We need the first-stage rotor of an oil-sealed rotary vane pump. It turns at 1,400 rpm in mineral oil, between 12 and 80 °C. Measure z forward along the shaft from the drive plate's inner face, in mm.

- Iron chamber: bore 90, centred 9 below the shaft axis, z 0 to 105. Rotor and bore nearly touch at the top, where oil seals the gap.
- Two vanes, each 8.94 thick, 104.8 long and 40 high, share one slot; springs push them apart.
- Plain iron bearings, bore 25: z −14.8 to 0, and from z 105 forward.
- Two lip seals for a 20 shaft, between z −34 and −14.8.
- Coupling hub: bore 19, z −65 to −40, with a 6 × 6 × 20 key; 12.8 N m at starting.
- Second rotor: its 9.9 thick tongue spans z 117.5 to 125.5.

Gas presses across the rotor with 1,060 N, shared by both bearings. Yearly need: 3,000.

The seal gap at the top sets the main diameters. The bore's top lies 45 − 9 = 36 mm above the axis, so a 71.95 mm drum leaves 0.025 mm. Journals of 24.97 mm let it rise 0.015 mm and, at nominal sizes, still miss the bore. A length of 104.9 mm gives 0.1 mm end play.

Drum and shaft are turned in one piece, slotted, then ground. C45 grows much as the iron does, and can be hardened where the seal lips run.

The 9 mm slot goes right through. At the top, a vane's heel passes the axis by 40 − 36 = 4 mm, so no web can stay in the middle. The slot runs 0.5 mm into each journal, which puts its corner radii beyond the vanes' square ends.

The rear journal, the shorter, carries 530 / (25 × 14.5) = 1.5 MPa. Behind it the shaft steps from 20 mm for the seals to 19 for the coupling, with a short taper between that eases the lips on. A 10 mm slot in front takes the tongue.

CAD program (build123d, mm):

```python
"""HV rotor."""

from build123d import *

ON, UNDER = (Align.CENTER, Align.CENTER, Align.MIN), (Align.CENTER, Align.CENTER, Align.MAX)
CUT = Mode.SUBTRACT
SEAL_D = 20
ROTOR_D = 71.95
BEARING = 25
JOURNAL = 24.97
END_PLAY = 0.1
HV_L = 105
SLOT = 9
SLOT_R = 0.5
HV_REAR, HV_FRONT, SEAL_END, SHAFT_END, SHAFT_D, SHAFT_TIP, KEY_AT, KEY_L, KEY_W, KEY_SEAT = 14.5, 20, 37, 65, 19, 17.6, -53, 20, 6, 6
TONGUE_L = 8
TONGUE_SLOT = 10
HV_BODY = HV_L - END_PLAY


def rotor(length, rear, front):
    """A drum on its journals, with a broached slot."""
    with BuildPart() as drum:
        with Locations((0, 0, -rear)):
            Cylinder(JOURNAL / 2, rear + length + front, align=ON)
        chamfer(drum.edges().filter_by(GeomType.CIRCLE), 0.5)
        Cylinder(ROTOR_D / 2, length, align=ON)
        with BuildSketch(Plane.YZ):
            with Locations((0, length / 2)):
                RectangleRounded(SLOT, length + 2 * SLOT_R, SLOT_R)
        extrude(amount=ROTOR_D, both=True, mode=CUT)
    return drum.part


with BuildPart() as body:
    add(rotor(HV_BODY, HV_REAR, HV_FRONT))
    with BuildSketch(Plane.XZ):  # seal track, lead-in and coupling seat
        Polygon((0, -SHAFT_END), (SHAFT_TIP / 2, -SHAFT_END), (SHAFT_D / 2, 1.5 - SHAFT_END), (SHAFT_D / 2, -SEAL_END - 1), (SEAL_D / 2, 0.5 - SEAL_END),
                (SEAL_D / 2, -HV_REAR), (0, -HV_REAR), align=None)
    revolve(axis=Axis.Z)
    with BuildSketch(Plane.YZ.offset(KEY_SEAT)):  # keyway DIN 6885
        with Locations((0, KEY_AT)):
            SlotOverall(KEY_L, KEY_W, rotation=90)
    extrude(amount=KEY_W, mode=CUT)
    with Locations((0, 0, HV_BODY + HV_FRONT)):
        Box(TONGUE_SLOT, BEARING, TONGUE_L, align=UNDER, mode=CUT)

result = body.part
```
